Two air rooms at up to 6 bar must stay apart while a steel vane swings between them, starting at only 1.5 bar on unlubricated air at 0 to 60 °C, in a chamber greased at assembly. Measured from the shaft axis and mid-height, the vane is 3 mm thick, reaches 8.5 mm out and ±4.5 mm high, on a hub of 8.9 mm diameter that ends at ±5.5 and steps down to 6.35 mm; the chamber is 20 mm across and ±6 mm high with 1.5 mm corner radii, and its shaft openings taper from 9.8 to 9 mm over the first 1.1 mm, with O-rings from ±6.8 outward. At each end of the swing a fixed stop face, from 5.6 to 8.8 mm radius, stands 2.3 mm from the vane's mid-plane and must take about 3 mJ without metal contact; 1,500 seals a year.

Starting at 1.5 bar calls for little drag, so the seal is soft nitrile, 50 Shore A, compression moulded directly onto the primed shaft. The bond leaves no leak path between rubber and vane and needs no groove.

The blade stands 0.15 mm proud of the chamber all round. Its edge is chamfered from 3 mm to a lip 0.3 mm wide, which keeps the rubbing area small.

Air could also slip round the hub's ends. A cuff at each end fills that gap and bears on the tapered opening with a narrow crest, squeezed only 0.08 mm, because air behind the cuff presses it harder. It ends at 6.8 mm, where the O-ring begins.

A 0.8 mm pad on each side of the vane, from 5.5 to 9 mm radius, meets the stop face and absorbs the blow.

CAD program (build123d, mm):

```python
"""Vane seal. Nitrile bonded round the vane and the hub's ends; lip and cuffs stand proud of the chamber by their squeeze, and the mould adds the shrink."""

from build123d import *

EDGE = 0.2
CHAMBER_D, CHAMBER_H, CHAMBER_CORNER = 20, 12, 1.5
RAMP_D, RAMP_H = 9.8, 1.1  # 20 degree lead-in of the shaft seals' bores, wider than the O-rings
BEARING_D = 9
HUB_D, HUB_END, CUFF_END = 8.9, 5.5, 6.8  # a rubber cuff continues each end of the hub
CREST_FROM, CREST_TO = 0.1, 0.3  # depths in the ramp between which a cuff's narrow crest bears
CUFF_SQUEEZE = 0.08  # light, as air behind a cuff presses it harder onto its ramp
LAND_D = 6.35
VANE_R, VANE_T, VANE_H, VANE_ROOT = 8.5, 3, 9, 3.2
SQUEEZE, LIP_W = 0.15, 0.3  # a narrow lip of 50 Shore A drags little
BUMPER_T, BUMPER_FROM, BUMPER_EDGE = 0.8, 5.5, 0.5  # a rubber pad on each side of the vane
BUMPER_W = VANE_T + 2 * BUMPER_T


def half_section(corners):
    """Half the section of a round piece. A corner is (r, z), with a chamfer's size or a negative radius as a third number."""
    with BuildSketch(Plane.XZ) as sketch:
        with BuildLine():
            Polyline([c[:2] for c in corners], close=True)
        make_face()
        for r, z, size in (c for c in corners if len(c) == 3):
            corner = sketch.vertices().sort_by_distance((r, z, 0))[0]
            chamfer(corner, size) if size > 0 else fillet(corner, -size)
    return sketch.sketch


def vane_plan():
    """The vane, blended into the hub."""
    with BuildSketch() as plan:
        Circle(HUB_D / 2)
        Rectangle(VANE_R, VANE_T, align=(Align.MIN, Align.CENTER))
        fillet(plan.vertices().filter_by_position(Axis.X, 1, HUB_D / 2, inclusive=(True, False)), VANE_ROOT)
    return plan.sketch


shrink = 0

squeeze = SQUEEZE + shrink
crest = [(RAMP_D / 2 + CUFF_SQUEEZE + shrink - depth * (RAMP_D - BEARING_D) / 2 / RAMP_H, CHAMBER_H / 2 + depth) for depth in (CREST_FROM, CREST_TO)]
cuff = [(0, HUB_END), (HUB_D / 2, HUB_END), *crest, (HUB_D / 2, CUFF_END), (0, CUFF_END)]
with BuildPart() as seal:
    with BuildSketch(Plane.XZ) as side:
        Rectangle(CHAMBER_D / 2 + squeeze, CHAMBER_H + 2 * squeeze, align=(Align.MIN, Align.CENTER))
        fillet(side.vertices().group_by(Axis.X)[-1], CHAMBER_CORNER + squeeze)
    extrude(amount=VANE_T / 2, both=True)
    chamfer([e for f in seal.faces().filter_by(Axis.Y) for e in f.edges() if e.center().X > 1], (VANE_T - LIP_W) / 2)
    # The pads that meet the fixed stop faces
    with BuildSketch(Plane.XZ):
        with Locations((BUMPER_FROM, 0)):
            RectangleRounded(VANE_R + BUMPER_EDGE - BUMPER_FROM, VANE_H + 2 * BUMPER_EDGE, BUMPER_EDGE, align=(Align.MIN, Align.CENTER))
    extrude(amount=BUMPER_W / 2, both=True)
    chamfer(seal.edges().group_by(Axis.Y)[0] + seal.edges().group_by(Axis.Y)[-1], EDGE)
    # The cuffs fill the ramps, and shut the way round the hub's ends from one room to the other
    for way in (1, -1):
        revolve(half_section([(r, way * z) for r, z in cuff]), Axis.Z)
    # Room for the shaft
    extrude(vane_plan(), VANE_H / 2, both=True, mode=Mode.SUBTRACT)
    Cylinder(HUB_D / 2, 2 * HUB_END, mode=Mode.SUBTRACT)
    Hole(LAND_D / 2)

result = seal.part
```
